A folding quadcopter's right front rotor rides on this arm, which swings 113° about a vertical hinge; from that axis, x runs toward the motor and z from the underside of the cover below. The cover meets the arm at z 1.1, with a 6.6 mm spigot at the hinge and 1.4 mm screws in cups that rise to z 2.2 at (28, 6) and (57, 6), the hull leaves the hinge end room up to z 6.7 and a 6.2 mm socket above, and a spring nose of 1.4 mm radius, at 153° open and 266° folded, must draw it onto its stops. At (74.5, 6, 2.2) sits the motor: base 13.2 mm, three M1.6 screws on a 10 mm circle, a 6.2 mm bearing flange below, a 17.5 mm bell turning 2.8 mm above, 0.7 N of lift, knocks, and three 0.8 mm leads that must reach the hull unharmed by folding; 100,000 a year.

Lift is a small load: 0.7 N at about 54 mm bends the start of the shank at some 1.5 MPa. Knocks matter more, so the arm is moulded in glass-filled nylon.

It is a channel open below, 8.2 mm wide, with 1.2 mm walls; the leads lie in it and the cover closes it. The shank reaches z 8.4, but the hull leaves only 6.7 at the hinge, so the arm steps down to 6.6 on a slanted line. The root is thicker than the shank: 2.5 mm beside its 3.1 mm lead way. With the roof of that way at z 4.0 and the high part of the channel starting at x 19, 4.4 mm of solid nylon would lie above it from x 16.6 on, a lump that could sink or hold voids close to where knocks bend the arm most. So the roof is at z 4.8, level with the hollow of the hinge, and the high part starts at x 17.7, as near the step as a 1.2 mm wall allows. That leaves 3.6 mm above the way, over a length of only 1.1 mm instead of 2.4; a slight sink may still show there.

The hinge pin is a 6 mm journal with a 3.6 mm bore. The leads leave along the axis, so folding only twists them, and the bore's mouth is rounded by 0.5 mm. Two 110° notches, 4° beyond the stops, let the spring draw the arm home.

The motor stands in a cup of 18.4 mm bore, 0.45 mm clear of the bell all round. A small hood over the lead window keeps the wires off the turning rim.

The model, in build123d:

```python
"""Front arm right."""

import functools
import math
from build123d import *

WALL = 1.1
RIB = 1.0
DRAFT = 1.0
FINE_DRAFT = 0.6
PLAY = 0.2
LEAD_IN = 0.3
SMALL_SCREW = dict(d=1.4, long=4, head=2.7, high=1.15, pilot=1.1, boss=3.2, clear=1.6, well=3.0)
SEAM = 28.8
ARM_LONG, ARM_OFFSET, ARM_HALF = 74.5, 6, 4.1
ARM_HIGH, ROOT_HIGH, ARM_WALL, ARM_BEVEL = 8.4, 6.6, 1.2, 0.8
SPLIT = WALL  # between arm and cover
EYE_R = 5.4
EYE_ROOM = 3.4
EYE_TOP = 1.8
END_PLAY = 0.1
JOURNAL_D = 6
JOURNAL_BORE = 3.6
MOUTH_R = 0.5  # rounds the journal's bore where the leads leave it
ROOT_WAY, ROOT_WAY_HIGH, ROOT_BEND, ROOT_END, ROOT_FLARE = 3.1, 4.8, 10.5, 17.7, 3  # the narrow lead way through the root, which ends as near the step as ARM_WALL allows
KNEE_ANGLE, KNEE_R, FLARE_ANGLE, FLARE_R, NECK_R = 25, 4, 42, 10, 6
STEP_X, STEP_SKEW, STEP_RUN = 15.2, 18, 1.4
SEAT_R, SEAT_BORE, SEAT_HIGH, SEAT_RAMP = 10.4, 18.4, 6.7, (9.5, 6)
SEAT_Z = SPLIT + WALL
LEAD_WINDOW, HOOD_R = dict(wide=3.4, high=3.4, inner=6.2), 6.9  # a hood over it keeps the leads off the bell
DIMPLE_X, DIMPLE_D, DIMPLE_DEEP = 12.6, 1.1, 0.6
ARM_SCREWS, CUP_HIGH = [28, 57], 2.2
FRONT = dict(pivot=(-28.4, 21.5), z=SEAM + END_PLAY, heading=117, fold=113, hand=1, journal=1.5, stub=1.7, socket=10, gap=0.03)
LEAF_THICK = 0.25
LEAF_BEND_R = 1.15
LEAF_LIFT = 0.5
NOTCH_ANGLE, OVER_CENTRE = 110, 4  # a notch lies so many degrees beyond the stop
LEAF_NOSE_R = LEAF_BEND_R + LEAF_THICK
MOTOR_PCD = 10
MOTOR_CLEAR = 1.8
BEARING = dict(bore=2, d=5, wide=2.5, flange=6.2, lip=0.6, inner=3.0, outer=4.2)  # MF52ZZ


def tan(degrees):
    return math.tan(math.radians(degrees))


def polar(radius, degrees):
    return radius * math.cos(math.radians(degrees)), radius * math.sin(math.radians(degrees))


def drafted(sketch, z0, z1, angle=FINE_DRAFT):
    """The sketch extruded from z0 up or down to z1, narrowing by its draft."""
    base = Plane((0, 0, z0), z_dir=(0, 0, math.copysign(1, z1 - z0)))
    with BuildPart() as prism:
        extrude(sketch.moved(Pos(0, 0, z0)), amount=abs(z1 - z0), dir=base.z_dir)
    solids = [s.draft([f for f in s.faces() if abs(f.normal_at().Z) < 0.5], base, angle) for s in prism.solids()]
    return Part() + solids


def pin(at, d, z0, z1, lead=0.0):
    """A drafted post or core pin from z0 to its tip at z1, where it is d across."""
    way, root = math.copysign(1, z1 - z0), d / 2 + abs(z1 - z0) * tan(FINE_DRAFT)
    tip = [(d / 2, z1 - way * lead), (d / 2 - lead, z1)] if lead else [(d / 2, z1)]
    with BuildPart() as post:
        with BuildSketch(Plane.XZ):
            Polygon((0, z0), (root, z0), *tip, (0, z1), align=None)
        revolve(axis=Axis.Z)
    return post.part.moved(Pos(at[0], at[1]))


def patch(*boxes):
    """A sketch of rectangles, each given as x0, x1, y0, y1."""
    with BuildSketch() as sketch:
        for x0, x1, y0, y1 in boxes:
            with Locations(((x0 + x1) / 2, (y0 + y1) / 2)):
                Rectangle(abs(x1 - x0), abs(y1 - y0))
    return sketch.sketch


def dog_leg(eye_r, half):
    """Where the root's two flanks leave the eye, and where they meet the shank."""
    heel, toe = polar(eye_r, 90 + KNEE_ANGLE), polar(eye_r, FLARE_ANGLE - 90)
    knee = (heel[0] + (ARM_OFFSET + half - heel[1]) / tan(KNEE_ANGLE), ARM_OFFSET + half)
    flare = (toe[0] + (ARM_OFFSET - half - toe[1]) / tan(FLARE_ANGLE), ARM_OFFSET - half)
    return heel, knee, toe, flare


@functools.cache
def arm_plan():
    """Eye, dog-leg, shank and motor seat."""
    heel, knee, toe, flare = dog_leg(EYE_R, ARM_HALF)
    with BuildSketch() as sketch:
        with BuildLine():
            Polyline(toe, flare, (ARM_LONG, flare[1]), (ARM_LONG, knee[1]), knee, heel)
            ThreePointArc(heel, (-EYE_R, 0), toe)
        make_face()
        fillet(sketch.vertices().sort_by_distance(knee)[0], KNEE_R)
        fillet(sketch.vertices().sort_by_distance(flare)[0], FLARE_R)
        with Locations((ARM_LONG, ARM_OFFSET)):
            Circle(SEAT_R)
        fillet(sketch.vertices().filter_by_position(Axis.X, ARM_LONG - SEAT_R, ARM_LONG - 1), NECK_R)
    return sketch.sketch


def root_step():
    """What is cut off above the root, up to the slanted step onto the shank."""
    rise = ARM_HIGH - ROOT_HIGH
    with BuildPart() as cutter:
        with BuildSketch(Plane.XZ):
            Polygon((-30, 0), (0, 0), (2 * STEP_RUN, 2 * rise), (-30, 2 * rise), align=None)
        extrude(amount=25, both=True)
    return cutter.part.moved(Location((STEP_X, ARM_OFFSET, ROOT_HIGH), STEP_SKEW))


@functools.cache
def arm_room():
    """The lead channel, open below: narrow between the root's thick walls, wide in the shank, with a window into the motor seat."""
    window = patch((ARM_LONG - SEAT_R - 2, ARM_LONG - LEAD_WINDOW["inner"], ARM_OFFSET - LEAD_WINDOW["wide"] / 2, ARM_OFFSET + LEAD_WINDOW["wide"] / 2))
    wide, bend = ARM_HALF - ARM_WALL, (ROOT_BEND, ARM_OFFSET)
    flank = [(ROOT_END, ROOT_WAY / 2), (ROOT_END + ROOT_FLARE, wide), (ARM_LONG - SEAT_R, wide)]
    with BuildSketch() as shank:
        Polygon(*[(x, ARM_OFFSET - y) for x, y in flank], *[(x, ARM_OFFSET + y) for x, y in flank[::-1]], align=None)
    with BuildSketch() as root:
        for a, b in ((Vector(0, 0), Vector(bend)), (Vector(bend), Vector(ROOT_END + ROOT_FLARE, ARM_OFFSET))):
            SlotCenterPoint((a + b) / 2, b, ROOT_WAY)
    with BuildPart() as room:
        add(drafted(shank.sketch, SPLIT, ARM_HIGH - ARM_WALL, DRAFT))
        add(drafted(root.sketch, SPLIT, ROOT_WAY_HIGH, DRAFT))
        add(pin((0, 0), 2 * EYE_ROOM - 0.08, SPLIT, ROOT_HIGH - EYE_TOP))
        add(drafted(window, SPLIT, LEAD_WINDOW["high"], DRAFT))
    return room.part


def notch():
    """A vee in the +x side of an eye, so deep that one flank meets the seated leaf's nose when that lies OVER_CENTRE off its middle."""
    half, nose = math.radians(NOTCH_ANGLE / 2), polar(EYE_R - LEAF_LIFT + LEAF_NOSE_R, OVER_CENTRE)
    apex = nose[0] - (LEAF_NOSE_R + nose[1] * math.cos(half)) / math.sin(half)
    wide = (EYE_R + PLAY - apex) * math.tan(half)
    with BuildSketch() as sketch:
        Polygon((apex, 0), (EYE_R + PLAY, -wide), (EYE_R + PLAY, wide), align=None)
        fillet(sketch.vertices().sort_by(Axis.X)[0], LEAF_NOSE_R)
    return sketch.sketch


def notches(end):
    """One draws the arm onto its open stop, the other against the body."""
    first = end["hand"] * (270 - end["heading"])
    return Sketch() + [notch().rotate(Axis.Z, first + turn) for turn in (-OVER_CENTRE, end["fold"] + OVER_CENTRE)]


def motor_screws():
    return [polar(MOTOR_PCD / 2, turn) for turn in (0, 120, 240)]


def arm_pilots():
    return [pin((x, ARM_OFFSET), SMALL_SCREW["pilot"], CUP_HIGH, ARM_HIGH - ARM_WALL) for x in ARM_SCREWS]


@functools.cache
def plain_arm():
    seat = (ARM_LONG, ARM_OFFSET)
    with BuildPart() as arm:
        add(drafted(arm_plan(), SPLIT, ARM_HIGH, DRAFT))
        chamfer(arm.edges().group_by(Axis.Z)[-1], ARM_BEVEL)
        add(root_step(), mode=Mode.SUBTRACT)
        # The shank's top sweeps down into the rim of the motor seat
        with BuildSketch(Plane.XZ):
            Polygon((ARM_LONG - SEAT_RAMP[0] - 0.2, ARM_HIGH + 0.1), (ARM_LONG - SEAT_RAMP[1], SEAT_HIGH), (ARM_LONG + 15, SEAT_HIGH), (ARM_LONG + 15, ARM_HIGH + 0.1), align=None)
        extrude(amount=20, both=True, mode=Mode.SUBTRACT)
        add(pin(seat, SEAT_BORE, ARM_HIGH + 1, SEAT_Z), mode=Mode.SUBTRACT)
        half = LEAD_WINDOW["wide"] / 2 + WALL
        add(drafted(patch((ARM_LONG - SEAT_R + 0.6, ARM_LONG - HOOD_R, ARM_OFFSET - half, ARM_OFFSET + half)), SEAT_Z, LEAD_WINDOW["high"] + RIB, DRAFT))
        add(arm_room(), mode=Mode.SUBTRACT)
        for x in ARM_SCREWS:
            add(pin((x, ARM_OFFSET), SMALL_SCREW["boss"], ARM_HIGH - ARM_WALL, CUP_HIGH))
        with Locations((DIMPLE_X, ARM_OFFSET, ROOT_HIGH)):
            Hole(DIMPLE_D / 2, DIMPLE_DEEP)
        add(arm_pilots(), mode=Mode.SUBTRACT)
        with Locations((*seat, SEAT_Z)):
            Hole((BEARING["flange"] + PLAY) / 2, WALL)
            with Locations(*motor_screws()):
                Hole(MOTOR_CLEAR / 2, WALL)
    return arm.part


def journal_bore(end):
    return pin((0, 0), JOURNAL_BORE, ROOT_HIGH - EYE_TOP, ROOT_HIGH + end["journal"] - MOUTH_R)


end = FRONT
side = 1

with BuildPart() as arm:
    add(plain_arm())
    add(pin((0, 0), JOURNAL_D, ROOT_HIGH, ROOT_HIGH + end["journal"], LEAD_IN))
    add(journal_bore(end), mode=Mode.SUBTRACT)
    with BuildSketch(Plane.XZ):
        with Locations((0, ROOT_HIGH + end["journal"] - MOUTH_R)):
            Rectangle(JOURNAL_BORE / 2 + MOUTH_R, MOUTH_R, align=Align.MIN)
            with Locations((JOURNAL_BORE / 2 + MOUTH_R, 0)):
                Circle(MOUTH_R, mode=Mode.SUBTRACT)
    revolve(axis=Axis.Z, mode=Mode.SUBTRACT)
    add(drafted(notches(end), SPLIT, ARM_HIGH, -FINE_DRAFT), mode=Mode.SUBTRACT)

result = arm.part if side * end["hand"] > 0 else arm.part.mirror(Plane.XZ)
```
